This piece holds a vehicle's fuse block upright beside the battery, where a technician reaches it through a side door. The block measures 152 × 70 mm and is 41 mm deep, with four holes for M4 screws on a 140 × 50 mm pattern in a foot 4 mm thick; it must fit with its holder between the battery's end and the door, which are 50 mm apart, and between two sheet-steel walls 165 mm apart. Pushing a fuse home presses with up to 100 N, the vehicle shakes on rough yards, and 50 are needed a year.

The block takes 41 of the 50 mm, so the holder has 9 mm including its clearances. A flat plate is the thinnest answer. I cut it from S235 by laser, 165 × 70 mm with 2 mm corners, and weld its short edges to the two walls.

At 4 mm thick it can be tapped, so no nuts are needed on the battery's side. An M4 × 8 screw through the 4 mm foot ends flush with the plate's back and cannot touch the battery. The plate leaves 5 mm to share between battery and door. A 100 N push at the middle of the span gives 4.1 N·m on 187 mm³, about 22 MPa.

CAD program (CadQuery, mm):

```python
"""Fuse plate."""

import cadquery as cq

BAY_REAR = 232
BAY_FRONT = 400
SHEET = 1.5
FUSE_H = 70
FUSE_PLATE_T = 4
FUSE_SCREWS = [(x, y) for x in (-70, 70) for y in (-25, 25)]

half = (BAY_FRONT - BAY_REAR) / 2 - SHEET
plate = (
    cq.Workplane("XY")
    .box(2 * half, FUSE_H, FUSE_PLATE_T, centered=(True, True, False))
    .edges("|Z")
    .fillet(2)
    .faces(">Z")
    .workplane(origin=(0, 0, FUSE_PLATE_T))
    .pushPoints(FUSE_SCREWS)
    .hole(4)
)

result = plate
```
